It joins a valve's folding lever to its stem. Datum: stem axis, underside; a fixed plate lies 0.5 below.

- Stem end: 11.5 high, 11.74 round, flats 8.48 apart, a third 4.97 from the axis toward the lever. It must fit without play and not lift off; a dimple faces backward at height 7.
- Stop pin: 5 mm, 3 high, fixed at 12.5 radius, 225° from the lever's direction when shut. The hub must stop on it at 0 and 90°, turning anticlockwise.
- Lever: tang 10.35 wide, pivot 11 out and 7 up, on a 3.97 × 25 shoulder screw with M3 end. Its heel stops 7 out from the axis, its top at height 12.5 after lifting 11.5°.
- Spring: 6.5 across, top end 16.7 out at height 13.5, leaning 4.5° at rest and 16° lifted.

Torque 22 N·m; heel force 3.8 kN. 400 a year.

Everything meets in one block of 40 × 35 × 15 mm, milled from tempered 420 bar with 650 MPa yield.

The D-shaped socket, 8.5 mm between flats, goes on one way only. A 0.8 mm slit runs from it to the end away from the lever, and an M4 screw 11 mm from the axis closes it on the two flats. At 2.2 N·m the screw pulls with roughly 2.7 kN, which takes out the play. A cone-point M4 screw from behind enters the dimple and stops the hub lifting.

The lever's slot is 10.5 mm wide. Its back and its roof are the lever's two stops. The wall between slot and socket is only 2 mm, but the stem stands behind it and takes the heel's 3.8 kN.

An arc groove underneath, 5.6 mm wide and 3.8 mm deep, ends on the stop pin at 0 and 90°. The spring's seat in the roof is tilted 10°, square to the spring at half lift.

CAD program (OpenSCAD, mm):

```openscad
// Hub.

$fn = 96;

M3 = 3;
M4 = 4;
M4_CLEAR = 4.3;
TRAVEL = 90;
PIN_D = 5;
STOP_R = 12.5;
STOP_ANGLE = 225;
STOP_W = 5.6;
STOP_DEEP = 3.8;
HUB_L = 40;
HUB_W = 35;
HUB_H = 15;
HUB_CORNER = 2;
HUB_HOLE = 5.5;
SLIT_W = 0.8;
MARK_W = 3;
MARK_DEEP = 1;
HUB_PITCH = 22;
PIVOT_H = 7;
HUB_SINK_D = 7.3;
HUB_SINK = 2.8;
// a D with two flats for the slit to close on
DRIVE_D = 11.8;
DRIVE_AF = 8.5;
DRIVE_KEY = 5;
DRIVE_R = 2.1;
SOCKET_DEEP = 11.5;
SLOT_W = 10.5;
SLOT_FROM = 7;
SLOT_R = 2.1;
ROOF_H = 12.5;
HUB_THREAD_L = 10;
PIVOT_HOLE = 4;
PIVOT_DEEP = 28.5;
SPRING_HOLE = 6.8;
// the spring's seat in the hub is square to it at half lift
SEAT_TILT = 10;
SEAT_FROM = 2.3;
SEAT_OVER = 5.4;
eps = 0.01;

// Points along an arc, without its last one
function arc(r, from, to, c = [0, 0], n = 48) =
    [for (i = [0 : n - 1]) let (a = from + (to - from) * i / n) c + r * [cos(a), sin(a)]];

module drive_outline() {
    offset(r = DRIVE_R) offset(delta = -DRIVE_R)
        intersection() {
            circle(d = DRIVE_D);
            translate([DRIVE_KEY - 2 * DRIVE_D, -DRIVE_AF / 2])
                square([2 * DRIVE_D, DRIVE_AF]);
        }
}

// Wider than the stop pin, and shortened so that its ends meet the pin at shut and at open.
module track_outline() {
    spare = (STOP_W - PIN_D) / 2 / STOP_R * 180 / PI;
    from = STOP_ANGLE - TRAVEL + spare;
    to = STOP_ANGLE - spare;
    polygon(concat(
        arc(STOP_R + STOP_W / 2, from, to),
        arc(STOP_W / 2, to, to + 180, STOP_R * [cos(to), sin(to)]),
        arc(STOP_R - STOP_W / 2, to, from),
        arc(STOP_W / 2, from + 180, from + 360, STOP_R * [cos(from), sin(from)])
    ));
}

module body() {
    linear_extrude(HUB_H)
        hull() {
            square([HUB_L - 2 * HUB_CORNER, HUB_W], center = true);
            square([HUB_L, HUB_W - 2 * HUB_CORNER], center = true);
        }
}

// A sunk screw hole from the front: clear down to deep, then narrower right through
module screw_hole(x, clear, deep, d) {
    translate([x, -HUB_W / 2, PIVOT_H]) rotate([-90, 0, 0]) {
        translate([0, 0, -eps]) cylinder(d = HUB_SINK_D, h = HUB_SINK + eps);
        translate([0, 0, -eps]) cylinder(d = clear, h = deep + eps);
        translate([0, 0, -eps]) cylinder(d = d, h = HUB_W + 2 * eps);
    }
}

module spring_seat() {
    translate([HUB_PITCH / 2, 0, PIVOT_H]) rotate([0, -SEAT_TILT, 0])
        translate([SEAT_FROM + SPRING_HOLE / 2, 0, 0])
            linear_extrude(SEAT_OVER)
                hull()
                    for (x = [0, 2 * SPRING_HOLE])
                        translate([x, 0]) circle(d = SPRING_HOLE);
}

difference() {
    body();

    translate([0, 0, -eps]) {
        cylinder(d = HUB_HOLE, h = HUB_H + 2 * eps);

        linear_extrude(HUB_H + 2 * eps) {
            translate([-HUB_L, -SLIT_W / 2]) square([HUB_L, SLIT_W]);
            for (y = [-HUB_W / 2, HUB_W / 2])
                translate([0, y]) square([MARK_W, 2 * MARK_DEEP], center = true);
        }

        linear_extrude(SOCKET_DEEP + eps) drive_outline();
        linear_extrude(STOP_DEEP + eps) track_outline();

        // The slot takes the lever's tang; its back and its roof end the lever's swing
        linear_extrude(ROOF_H + eps)
            translate([SLOT_FROM + SLOT_R, -SLOT_W / 2 + SLOT_R])
                offset(r = SLOT_R)
                    square([HUB_L - 2 * SLOT_R, SLOT_W - 2 * SLOT_R]);
    }

    spring_seat();

    screw_hole(-HUB_PITCH / 2, M4_CLEAR, HUB_W - HUB_THREAD_L, M4);
    screw_hole(HUB_PITCH / 2, PIVOT_HOLE, PIVOT_DEEP, M3);

    translate([0, 0, PIVOT_H]) rotate([-90, 0, 0])
        cylinder(d = M4, h = HUB_W / 2 + eps);
}
```
